The detachable right wing of a survey drone is soft foam. Its inner end needs a hard face that locates it on the body and passes the loads on.

The datum is the body's flat side; x ahead of the firewall, z above ground, distances outboard.
- The foam begins 1.5 mm out. Its section there runs from x 241 back to a cut at about x 34.
- Incidence pin Ø4 × 20 at x 50, z 41.5, standing 8 mm into the body. It carries 17 N.
- A lug on the body has its top at z 33. An M4 screw comes up through it at x 76, 8 mm out, and holds the wing on.
- Joiner socket Ø12 at x 128, z 46.
- Electrical plug, 11 × 5 × 8 mm, at x 103, z 44.
- Two spar tubes Ø3 end here at x 178, z 35 and 51, swept 24°.
- A 1.5 mm foam sheet, the wing sheet, closes the wing from below, flush with its flat underside. The lower spar tube lies on it. Round the screw it has a notch, from x 70 to 82 and out to 14 mm.
- Sun, −10 to 38 °C; 120 a year.

I make it a 1.5 mm plate in the wing's own section, with a boss for each thing that foam can't hold. It is ASA, printed with the body-side face down, so that face comes out flat and all bosses rise from it without support.

The pin's boss is 8 mm in diameter and 13.5 mm deep. It holds 12 mm of the pin, so the 17 N spreads over a long bore. The screw's block rests on the lug at z 33 and takes a melted-in M4 insert from below, since a thread in plastic would wear with daily rigging.

The spar tubes end in an upright fork, 20 mm high, slotted 3.1 mm wide along their sweep. Glued there, they tie the foam wing to the rib. The joiner's socket passes through a 12.2 mm hole and is glued at its rim, and the plug sits in a frame of its own.

Two long windows take out plate where nothing bears.

The part in build123d (millimetres):

```python
"""Right root rib. x and z are as in the brief; y = 0 is the body's middle, so the body's flat side lies at y = -77 and outboard is toward -y."""

from functools import cache
from math import cos, radians, sin, tan
from build123d import *

SIDES = LEFT, RIGHT = 1, -1
UP = (Align.CENTER, Align.CENTER, Align.MIN)
M4_INSERT = 5
LEAD_IN = 0.3
BOSS_WALL = 2
WALL = 1.2
PLAY = 0.2
ROOT_Y = 77
TIP_Y, ROOT_LE, LE_SWEEP, HINGE_SWEEP, DIHEDRAL, TIP_THICKNESS = 612.5, 242, 27, 15, 1.6, 0.56
ELEVON_Y = 146
HINGE_X = -28
HINGE_Z = 44.5
ELEVON_CHORD, REFLEX, HINGE_THICK, EDGE_THICK, LAND = 50, 2, 7.5, 2, 10
UPPER = [(0.82, 5), (0.68, 11), (0.56, 14.5), (0.42, 17), (0.3, 17.5), (0.2, 16), (0.12, 13), (0.06, 8), (0.02, 2)]  # part of the way to the hinge, height over it at the root
NOSE_HEIGHT = -5.5
LOWER, UNDER_SLOPE = [(0.02, 0.68), (0.045, 0.93), (0.07, 1)], 1  # part of the way to the hinge, part of the drop from the nose to the flat underside
NOTCH_X, RIB_T = 35, 1.5
RIB_WINDOWS = [(154, 45.5, 28, 14), (204, 44, 32, 15)]  # x, z, long, high
JOINER_AT = (128, 46)
SOCKET_D = 12
PIN_AT, PIN_D, PIN_L, PIN_OUT = (50, 41.5), 4, 20, 8
LOCK_X, LOCK_Y, LOCK_Z, LOCK_BOSS = 76, 85, 33, (10, 13, 9)  # a thumb screw under each wing root
PLUG_AT, PLUG, PLUG_SEAT = (103, 44), (11, 8, 5), (14, 8, 6)
SPAR_AT = 0.25
SPAR_D = 3
SPAR_TIP_DEPTH = 11
SPAR_DRAFT = 0.6
SPAR_FORK = (11, 5, 20)
FOAM_DRAFT = 4
GLUE = 0.1
SHEET_T = 1.5


def slab(x0=-300, x1=400, y0=-100, y1=100, z0=-10, z1=120):
    return Solid.make_box(x1 - x0, y1 - y0, z1 - z0, Plane((x0, y0, z0)))


def at_root(side, x, z, y=ROOT_Y):
    """A plane on a wing root, its z pointing outboard."""
    return Plane((x, side * y, z), x_dir=(1, 0, 0), z_dir=(0, side, 0))


def seat(d, deep):
    """A bore that runs down from z = 0, with a lead-in at its mouth."""
    r = d / 2
    section = Wire.make_polygon([(0, 0, 0), (r + LEAD_IN, 0, 0), (r, 0, -LEAD_IN), (r, 0, -deep), (0, 0, -deep)])
    return Solid.revolve(Face(section), 360, Axis.Z)


def from_below(x, y, z):
    return Plane((x, y, z), z_dir=(0, 0, -1))


def hinge_at(y):
    run = y - ELEVON_Y
    return HINGE_X - run * tan(radians(HINGE_SWEEP)), HINGE_Z + run * tan(radians(DIHEDRAL)) / cos(radians(HINGE_SWEEP))


def panel_station(y):
    """y and z of the hinge, cant, x of leading edge, hinge and trailing edge, thickness as a part of the root's, thickness at the hinge, toe."""
    x, z = hinge_at(y)
    out = (y - ROOT_Y) / (TIP_Y - ROOT_Y)
    return y, z, 0, ROOT_LE - (y - ROOT_Y) * tan(radians(LE_SWEEP)), x, x - ELEVON_CHORD, 1 - (1 - TIP_THICKNESS) * out, HINGE_THICK, 0


def aerofoil(y, z, cant, le, hinge, te, k, thick, toe):
    """The reflexed section: one curve over the top and round the nose, a flat underside, and a flat-sided tail from just ahead of the hinge."""
    def at(x, t):
        t += toe * (x - te) / (le - te)
        return Vector(x, y - t * sin(radians(cant)), z + t * cos(radians(cant)))

    rise, land, nose = tan(radians(REFLEX)), 0.96, NOSE_HEIGHT * k
    drop = thick + nose + (1 - LOWER[-1][0]) * (le - hinge) * tan(radians(UNDER_SLOPE))
    points = [at(hinge + LAND, -LAND * rise), *(at(le - u / land * (le - hinge - LAND), t * k) for u, t in UPPER), at(le, nose), *(at(le - u * (le - hinge), nose - f * drop) for u, f in LOWER)]
    knots = [-land ** 0.5, *(-u ** 0.5 for u, _ in UPPER), 0, *(u ** 0.5 for u, _ in LOWER)]
    tail = [points[-1], at(hinge, -thick), at(te, (hinge - te) * rise - EDGE_THICK), at(te, (hinge - te) * rise), points[0]]
    return Wire([Edge.make_spline(points, parameters=knots), *(Edge.make_line(a, b) for a, b in zip(tail, tail[1:]))])


def underside(x, y):
    """A point on the left wing's flat underside."""
    hinge, z = hinge_at(y)
    return Vector(x, y, z - HINGE_THICK - (x - hinge) * tan(radians(UNDER_SLOPE)))


def on_chord(part, y, ahead=0):
    """x and y at a part of the way from the leading edge to the hinge."""
    le, hinge = panel_station(y)[3:5]
    return le - part * (le - hinge) + ahead, y


def spar_plane(upper):
    """At the inner end of one of the spar's tubes, z along it. The lower lies on the wing sheet, the upper on the joiner's socket."""
    over_socket = crossing(lambda y: on_chord(SPAR_AT, y), lambda y: (JOINER_AT[0], y))
    a, b = (underside(*on_chord(SPAR_AT, y)) + Vector(0, 0, SHEET_T + GLUE + SPAR_D / 2) for y in (over_socket, TIP_Y))
    if upper:
        a, b = Vector(a.X, a.Y, JOINER_AT[1] + (SOCKET_D + SPAR_D) / 2), b + Vector(0, 0, SPAR_TIP_DEPTH)
    return Plane(a + (b - a) * ((ROOT_Y + RIB_T + 0.8 - a.Y) / (b.Y - a.Y)), x_dir=(b - a).cross(Vector(0, 0, 1)), z_dir=b - a)


def spar_slot(start, end, draft=SPAR_DRAFT):
    top = spar_plane(True)
    return channel(top.origin + top.z_dir * start, top.origin + top.z_dir * end, SPAR_D + GLUE, draft=draft)


def spar_fork():
    """The middle of the root rib's fork for the spar, where it stands on the wing sheet."""
    x, y = on_chord(SPAR_AT, ROOT_Y + RIB_T + SPAR_FORK[1] / 2)
    return underside(x, y) + Vector(0, 0, SHEET_T + PLAY)


def channel(a, b, d, deep=24, draft=FOAM_DRAFT / 2):
    """A groove from a to b with a round roof, widening downward."""
    a, b = Vector(a), Vector(b)
    side, up = (b - a).cross(Vector(0, 0, 1)).normalized(), Vector(0, 0, 1)
    lean = radians(draft)
    p, q = (a + (side * (s * cos(lean)) + up * sin(lean)) * (d / 2) for s in SIDES)
    feet = [p + side * (deep * tan(lean)) - up * deep, q - side * (deep * tan(lean)) - up * deep]
    return Solid.extrude(Face(Wire([Edge.make_three_point_arc(q, a + up * (d / 2), p), *Wire.make_polygon([p, *feet, q], close=False).edges()])), b - a)


def crossing(a, b):
    """The y at which two straight lines in plan meet; each gives its point for a y."""
    near, far = (a(y)[0] - b(y)[0] for y in (ROOT_Y, TIP_Y))
    return ROOT_Y + (TIP_Y - ROOT_Y) * near / (near - far)


PIN_BOSS = (PIN_D + 2 * BOSS_WALL, PIN_L - PIN_OUT + 1.5)


@cache
def make_left_root_rib():
    with BuildPart() as rib:
        extrude(Face(aerofoil(*panel_station(ROOT_Y + RIB_T))), RIB_T, dir=(0, -1, 0))
        add(slab(x1=NOTCH_X + 0.5), mode=Mode.SUBTRACT)
        with Locations(at_root(LEFT, *PIN_AT)):
            Cylinder(PIN_BOSS[0] / 2, PIN_BOSS[1], align=UP)
        with Locations((LOCK_X, ROOT_Y + LOCK_BOSS[1] / 2, LOCK_Z)):
            Box(*LOCK_BOSS, align=UP)
        with Locations(from_below(LOCK_X, LOCK_Y, LOCK_Z)):
            add(seat(M4_INSERT, LOCK_BOSS[2] - WALL), mode=Mode.SUBTRACT)
        with Locations(spar_fork()):
            Box(*SPAR_FORK, align=UP)
        add(spar_slot(-3, 2 * SPAR_FORK[1], 0) & slab(y0=ROOT_Y + RIB_T), mode=Mode.SUBTRACT)
        with Locations(at_root(LEFT, *PLUG_AT)):
            Box(*PLUG_SEAT, align=UP)
            Box(PLUG[0] + PLAY, PLUG[2] + PLAY, PLUG_SEAT[2], align=UP, mode=Mode.SUBTRACT)
        for place, d, deep in ((PIN_AT, PIN_D + PLAY, PIN_L - PIN_OUT), (JOINER_AT, SOCKET_D + PLAY, RIB_T)):
            with Locations(at_root(LEFT, *place).reverse()):
                add(seat(d, deep), mode=Mode.SUBTRACT)
        for x, z, long, high in RIB_WINDOWS:
            with BuildSketch(at_root(LEFT, x, z)):
                SlotOverall(long, high)
            extrude(amount=RIB_T, mode=Mode.SUBTRACT)
    return rib.part


result = mirror(make_left_root_rib(), Plane.XZ)
```
